A small motor needs its drive pinion. The shaft is 0.8 mm and turns at up to 30,000 rpm, with 3.1 mN m at stall.

The pinion drives a 47-tooth wheel of module 0.15, 20 degree pressure angle and profile shift -0.4, already thinned by 0.03 mm for backlash. The shafts are 4.275 mm apart and the reduction is 4.7:1. Measured from the motor's face, the wheel lies between 1.55 and 2.05 mm; the motor's nose ends at 0.5 mm and another gear passes at 3.35 mm.

Motor and pinion go in together through a 2.42 mm hole. It runs in grease. We need 100,000 a year, and our hobs begin at module 0.3.

The ratio and the centre distance fix ten teeth. At module 0.15 they are too fine to hob here, so I start from drawn brass pinion wire, which arrives with its teeth. It is faced, drilled and parted off in a collet, then the bore is reamed. C360 cuts cleanly, and the tooth load is small: 3.1 mN m / 0.75 mm = 4.1 N.

A profile shift of +0.4 balances the wheel's and thickens the roots. The root circle becomes 1.245 mm, leaving 0.23 mm of wall over the bore; without the shift it would be 0.17 mm.

The bore is 0.79 mm, a 0.01 mm press on the shaft. The pinion is 1.5 mm long although the wheel is only 0.5 mm wide. That gives the press more length and allows 0.5 mm of error in height either way. At 1.92 mm over the tips it passes the hole.

The part in build123d (millimetres):

```python
"""Motor pinion. Its origin lies on its axis, at the end toward the motor, 1.05 mm above the motor's face."""

import math
from collections import namedtuple
from build123d import *

Teeth = namedtuple("Teeth", "module count shift addendum thinned width")
PRESSURE_ANGLE = 20
FOOT_DEPTH, FOOT_KNEE = 0.5, 0.24  # the root's rounding: its least depth in modules, and how far it fills the corner
MOTOR_PINION = Teeth(0.15, 10, 0.4, 1, 0, 1.5)
MOTOR_SHAFT_D = 0.8
PINION_PRESS = 0.01
MOTOR_PINION_BORE = MOTOR_SHAFT_D - PINION_PRESS


def polar(r, degrees):
    return r * math.cos(math.radians(degrees)), r * math.sin(math.radians(degrees))


def tip_d(t):
    return t.module * (t.count + 2 * t.addendum + 2 * t.shift)


def root_d(t):
    return t.module * (t.count - 2.5 + 2 * t.shift)


def toothed_face(curves, count, turn=0.0):
    """Teeth round the origin, the first at `turn`. Curves are lines or arcs of (radius, angle), from mid-gap to tip."""
    edges = []
    for k in range(count):
        middle = turn + 360 * k / count
        tip_r, tip_half = curves[-1][-1]
        mirrored = [[(r, -a) for r, a in curve] for curve in curves]
        for curve in [*curves, *mirrored, [(tip_r, tip_half), (tip_r, 0), (tip_r, -tip_half)]]:
            points = [polar(r, middle + a) for r, a in curve]
            edges.append(Edge.make_line(*points) if len(points) == 2 else Edge.make_three_point_arc(*points))
    face = Face(Wire(edges))
    return face if face.normal_at().Z > 0 else -face


def gear_face(t, turn=0.0):
    """Involute teeth with a fully rounded root."""
    angle = math.radians(PRESSURE_ANGLE)
    base_r, root_r, tip_r = t.module * t.count / 2 * math.cos(angle), root_d(t) / 2, tip_d(t) / 2
    at_pitch = (math.pi / 2 + 2 * t.shift * math.tan(angle) - t.thinned / t.module) / t.count

    def half(r):
        roll = math.acos(min(base_r / r, 1))
        return math.degrees(at_pitch + math.tan(angle) - angle - math.tan(roll) + roll)

    start_r, gap = max(base_r, root_r + FOOT_DEPTH * t.module), 180 / t.count
    flank = [(r, half(r)) for r in (start_r, (start_r + tip_r) / 2, tip_r)]
    knee = (root_r + FOOT_KNEE * (start_r - root_r), half(start_r) + FOOT_KNEE * (gap - half(start_r)))
    return toothed_face([[(root_r, gap), knee, flank[0]], flank], t.count, turn)


teeth = gear_face(MOTOR_PINION)
with BuildPart() as pinion:
    extrude(teeth, MOTOR_PINION.width)
    Hole(MOTOR_PINION_BORE / 2)

result = pinion.part
```
